This part lies between a robot arm's cast base and the steel floor plate below. It locates the arm, so that the arm can be taken off and put back in the same place.

- Datum: the arm's vertical axis.
- The base is 960 mm square with 275 mm corner radii, and hollow inside a radius of 404 mm.
- Twelve M20 screws pass through at (±200, ±425), (±425, ±200) and (±365, ±365). They reach 61 mm below the base and need at least 30 mm of thread in the floor plate.
- Two pins, 20 mm across and 50 mm long, stand at (300, −405) and (−300, 405). They stay in this part and enter the base by at least 20 mm.
- It covers four flush anchor heads in the floor plate, 42 mm across, at (±520, ±120).
- Tilting moment 12,000 N m at rest. 50 a year.

Screws in clearance holes can't locate the arm, so the two pins do, and this plate holds them. It is 25 mm thick: half of each pin is pressed in and half stands up into the base. That leaves the M20 screws 61 − 25 = 36 mm of thread in the floor plate.

Four M12 × 50 countersunk screws of its own hold the plate to the floor plate, beside the base at (±540, 0) and (0, ±540). With the M20 screws alone, once they are out and the arm is off, it can slide 1 mm each way in its 22 mm holes, and the arm can come back up to 2 mm out of place. The four go in before the arm does, and stay tight when it comes off. At 60 N m each presses with about 25 kN, so with a friction of 0.15 they hold the plate against 4 × 25 × 0.15 = 15 kN sideways. The floor plate's designer is asked for four M12 threads, 30 mm deep, at the same places; the screws reach 50 − 25 = 25 mm into them.

S235 is enough, because the plate is clamped flat and mostly sees pressure. It is plasma-cut, then drilled in a jig. The pin holes are reamed to 19.97 mm for a press fit; the holes are 22 mm for the M20 screws, and 13.5 mm, countersunk to 27 mm, for the M12 screws.

The outline is 1,190 mm square with 380 mm corner radii. It reaches 595 mm from the axis, past the anchor heads, which end at 541 mm and would show beside the 960 mm base. The 700 mm hole saves about 75 kg. Its radius of 350 mm is smaller than the base's hollow, so the base's feet still rest on steel everywhere.

The part in CadQuery (millimetres):

```python
"""Base frame."""

import cadquery as cq

FRAME, FRAME_R, FRAME_T, FRAME_BORE = 1190, 380, 25, 700
PIN_PRESS = 0.03
CLEAR = {3: 3.4, 4: 4.5, 5: 5.5, 6: 6.6, 8: 9, 10: 11, 12: 13.5, 16: 17.5, 20: 22}


def corners(x, y):
    return [(x, y), (-x, y), (-x, -y), (x, -y)]


SIDE_BOLTS = corners(200, 425) + corners(425, 200)
CORNER_BOLTS, BASE_DOWELS = corners(365, 365), [(300, -405), (-300, 405)]
DOWEL = (20, 50)
FRAME_SCREWS, FRAME_SINK = [(540, 0), (0, 540), (-540, 0), (0, -540)], 27  # M12, countersunk: they hold the frame to the floor plate while the arm is off


result = (
    cq.Workplane("XY")
    .rect(FRAME, FRAME)
    .extrude(FRAME_T)
    .edges("|Z")
    .fillet(FRAME_R)
    .faces(">Z")
    .workplane(origin=(0, 0, FRAME_T))
    .tag("top")
    .hole(FRAME_BORE)
    .workplaneFromTagged("top")
    .pushPoints(SIDE_BOLTS + CORNER_BOLTS)
    .hole(CLEAR[20])
    .workplaneFromTagged("top")
    .pushPoints(BASE_DOWELS)
    .hole(DOWEL[0] - PIN_PRESS)
    .workplaneFromTagged("top")
    .pushPoints(FRAME_SCREWS)
    .cskHole(CLEAR[12], FRAME_SINK, 90)
)
```
